- Closes a gripper's driver housing and cools the motor driver chip (two phases at 1.5 A).
- Datum: centre of the housing's rim, z up.
- Housing mouth: 39.3 square with cut corners. Room above: 20 mm.
- Board: top at z -3.4, to be held down at the corners of a 31 mm square.
- Two M3 screws, heads 5.5 across, at (15.5, 15.5) and (-15.5, -15.5), seated at z 0. At the other two corners, 2.4 mm pegs stand 1.7 above the board.
- Chip: 9.7 x 4.4 at (0, 9), top at z -2.3, with a soft pad 1.5 thick, to be squeezed by 0.4.
- Connector: 20 x 5 at y -16.6, with a plug up to z 6.2 that fingers must reach.
- On the axis, a 2.5 mm key must reach the motor shaft; an M4 x 5 button screw shuts the way.
- IP40, indoors, 2,000 a year.

Fins, posts and a hollow underside in one thin part suit die casting, and A380 carries the heat. All holes are cored; only the M4 thread is cut afterwards.

A 38.8 flange, 1.5 thick, lies flush in the housing. Above it a block rises to z 4.5 and carries nine fins, 4.5 high and 1.3 thick at their tips, with 3° draft. The middle fins stand back from the plug, for fingers, and from the axis, for the button screw's head.

Under the block the wall is about 1.5, with room for the board's parts. Four corner posts reach z -3.4 and press the board down. Two take the screws; the others are hollow for the pegs. A fifth post, 6 mm across, ends at z -1.2, which leaves 1.1 for the pad and so gives the 0.4 squeeze.

A boss on the axis makes the M4 thread 5 mm long. The notch leaves 0.3 at the connector's back and sides, small enough for IP40.

CAD program (build123d, mm):

```python
"""Finned cover."""

from math import radians, tan
from build123d import *

LEAD_IN = 0.3
FINGER_L, RAIL_H, BODY_H, FRONT_H, STACK_H, REAR_H, HOUSING_H = 20.5, 9, 28, 8.5, 18, 9.5, 6.5
Z_RAIL = FINGER_L
Z_BODY = Z_RAIL + RAIL_H
Z_MOTOR = Z_BODY + BODY_H
Z_STACK = Z_MOTOR + FRONT_H
Z_REAR = Z_STACK + STACK_H
Z_HOUSING = Z_REAR + REAR_H
Z_COVER = Z_HOUSING + HOUSING_H
BOLT = 31 / 2
BOLTS = [(sx * BOLT, sy * BOLT) for sx in (1, -1) for sy in (1, -1)]
LONG_BOLTS = [(x, y) for x, y in BOLTS if x == y]
SHORT_BOLTS = [(x, y) for x, y in BOLTS if x != y]
DRAFT = 1.5
CORE_DRAFT = 4
TIE_HOLE_D = 3.3
SHELF_H = 1.5
BOARD_T = 1.6
Z_BOARD = Z_HOUSING + SHELF_H
Z_PARTS = Z_BOARD + BOARD_T
CHIP_AT = (0, 9)
CHIP_SIZE = (9.7, 4.4, 1.1)
PAD_T = 1.5
PAD_SQUEEZE = 0.4
HEADER_Y = -16.6
HEADER = (20, 5, 3.2)
COVER_W, COVER_CORNER, COVER_WALL = 38.8, 2.6, 1.5
BLOCK_D, BLOCK_H, FIN_H, FINS, FIN_PITCH, FIN_T, FIN_DRAFT, FIN_R = 31, 4.5, 4.5, 9, 4.6, 1.3, 3, 0.5
HEAD_ROOM, HEADER_GAP, SHORT_FINS, SHORT_FIN_Y = 3.2, 0.3, 3, -10.5
NOTCH_BACK = HEADER_Y + HEADER[1] / 2 + HEADER_GAP
POST_D, HEAT_POST_D, CORNER_WALL = 6.4, 6, 1.2
BLANK_D, BLANK_L, BLANK_BOSS_D, BLANK_CORE_D, BLANK_ROOM = 4, 5, 8, 3, 9  # the screw that shuts the key's way through the cover
UP = (Align.CENTER, Align.CENTER, Align.MIN)
DOWN = (Align.CENTER, Align.CENTER, Align.MAX)


def slope(height, angle):
    return height * tan(radians(angle))


def cut_square(width, corner, depth=None, blend=0):
    """A square or rectangle with its corners cut at 45 degrees."""
    with BuildSketch(mode=Mode.PRIVATE) as outline:
        Rectangle(width, depth or width)
        chamfer(outline.vertices(), corner)
        if blend:
            fillet(outline.vertices(), blend)
    return outline.sketch


def turned(*points):
    """The solid of a half section (radius, z) about z."""
    with BuildPart(mode=Mode.PRIVATE) as solid:
        with BuildSketch(Plane.XZ):
            Polygon(*points, align=None)
        revolve(axis=Axis.Z)
    return solid.part


def through(d, depth, mouth=LEAD_IN, far_mouth=0):
    """A through hole from z = 0 down, with a lead-in at one end or at both."""
    far = [(d / 2, far_mouth - depth)] if far_mouth else []
    return turned((0, 0), (d / 2 + mouth, 0), (d / 2, -mouth), *far, (d / 2 + far_mouth, -depth), (0, -depth))


def cover_hollow(more=0):
    """The outline of the room under the fins. It stops short of the header and the four posts."""
    wall = COVER_WALL - more
    between_posts = 2 * (BOLT - HEAD_ROOM - CORNER_WALL + more)
    with BuildSketch(mode=Mode.PRIVATE) as hollow:
        Rectangle(COVER_W - 2 * wall, between_posts)
        Rectangle(between_posts, BLOCK_D / 2 - wall, align=(Align.CENTER, Align.MIN))
        fillet(hollow.vertices(), 1.2)
    return hollow.sketch


def cover_casting():
    """The flange's top is z = 0, flush with the housing's rim."""
    top, head = BLOCK_H + FIN_H, BOLT - HEAD_ROOM
    base = Plane.XY.offset(-COVER_WALL)
    with BuildSketch(mode=Mode.PRIVATE) as notch:
        with Locations((0, NOTCH_BACK)):
            RectangleRounded(HEADER[0] + 2 * HEADER_GAP, COVER_W, FIN_R, align=(Align.CENTER, Align.MAX))
    with BuildSketch(mode=Mode.PRIVATE) as screw_room:
        with Locations(*[(s * (head + BOLT), s * (head + BOLT)) for s in (1, -1)]):
            RectangleRounded(2 * BOLT, 2 * BOLT, HEAD_ROOM)
    with BuildPart(mode=Mode.PRIVATE) as cover:
        with BuildSketch(base):
            add(cut_square(COVER_W, COVER_CORNER))
            add(notch.sketch, mode=Mode.SUBTRACT)
        extrude(amount=COVER_WALL, taper=DRAFT)
        with BuildSketch(base):
            Rectangle(COVER_W, BLOCK_D)
            add([notch.sketch, screw_room.sketch], mode=Mode.SUBTRACT)
        extrude(amount=top + COVER_WALL, taper=DRAFT)
        # Gaps between the fins; the middle fins stand back from the plug and from the blanking screw
        with BuildSketch(Plane.XZ) as gaps:
            with Locations((0, top)):
                with GridLocations(FIN_PITCH, 0, FINS - 1, 1):
                    Trapezoid(FIN_PITCH - FIN_T, FIN_H, 90 - FIN_DRAFT, rotation=180, align=(Align.CENTER, Align.MIN))
            fillet(gaps.vertices().group_by(Axis.Y)[0], FIN_R)
        extrude(amount=COVER_W / 2, both=True, mode=Mode.SUBTRACT)
        with BuildSketch(Plane.YZ):
            Polygon((-COVER_W / 2, BLOCK_H), (SHORT_FIN_Y, BLOCK_H), (SHORT_FIN_Y + slope(FIN_H, FIN_DRAFT), top), (-COVER_W / 2, top), align=None)
            with Locations((0, BLOCK_H)):
                Trapezoid(BLANK_ROOM + 2 * slope(FIN_H, FIN_DRAFT), FIN_H, 90 - FIN_DRAFT, rotation=180, align=(Align.CENTER, Align.MAX))
        extrude(amount=SHORT_FINS * FIN_PITCH / 2, both=True, mode=Mode.SUBTRACT)
        fillet(cover.edges().group_by(Axis.Z)[-1].filter_by(Axis.Y), FIN_R - 0.1)
        # The hollow over the board's parts
        with BuildSketch(base):
            add(cover_hollow())
        extrude(amount=BLOCK_H, taper=CORE_DRAFT, mode=Mode.SUBTRACT)
        # Four posts clamp the board, and one reaches down to the chopper's pad
        post = Z_COVER - COVER_WALL - Z_PARTS
        with Locations(*[(x, y, -COVER_WALL) for x, y in BOLTS]):
            Cone(POST_D / 2 - slope(post, CORE_DRAFT), POST_D / 2, post, align=DOWN)
        heat_post = Z_COVER + BLOCK_H - COVER_WALL - (Z_PARTS + CHIP_SIZE[2] + PAD_T - PAD_SQUEEZE)
        with Locations((*CHIP_AT, BLOCK_H - COVER_WALL)):
            Cone(HEAT_POST_D / 2, HEAT_POST_D / 2 + slope(heat_post, CORE_DRAFT), heat_post, align=DOWN)
        boss = BLANK_L - COVER_WALL
        with Locations((0, 0, BLOCK_H - COVER_WALL)):
            Cone(BLANK_BOSS_D / 2 - slope(boss, CORE_DRAFT), BLANK_BOSS_D / 2, boss, align=DOWN)
        fillet(cover.edges().filter_by_position(Axis.Z, BLOCK_H - COVER_WALL, BLOCK_H - COVER_WALL), FIN_R)
        with Locations((0, 0, BLOCK_H)):
            Cone(BLANK_CORE_D / 2, BLANK_CORE_D / 2 - slope(BLANK_L, CORE_DRAFT), BLANK_L, align=DOWN, mode=Mode.SUBTRACT)
        for places, depth in ((LONG_BOLTS, post + COVER_WALL), (SHORT_BOLTS, post)):
            with Locations(*[(x, y, Z_PARTS - Z_COVER) for x, y in places]):
                Cone(TIE_HOLE_D / 2 + slope(depth, CORE_DRAFT), TIE_HOLE_D / 2, depth, align=UP, mode=Mode.SUBTRACT)
    return cover.part


with BuildPart() as cover:
    add(cover_casting())
    with Locations((0, 0, BLOCK_H)):
        add(through(BLANK_D, BLANK_L, 0.15), mode=Mode.SUBTRACT)

result = cover.part
```
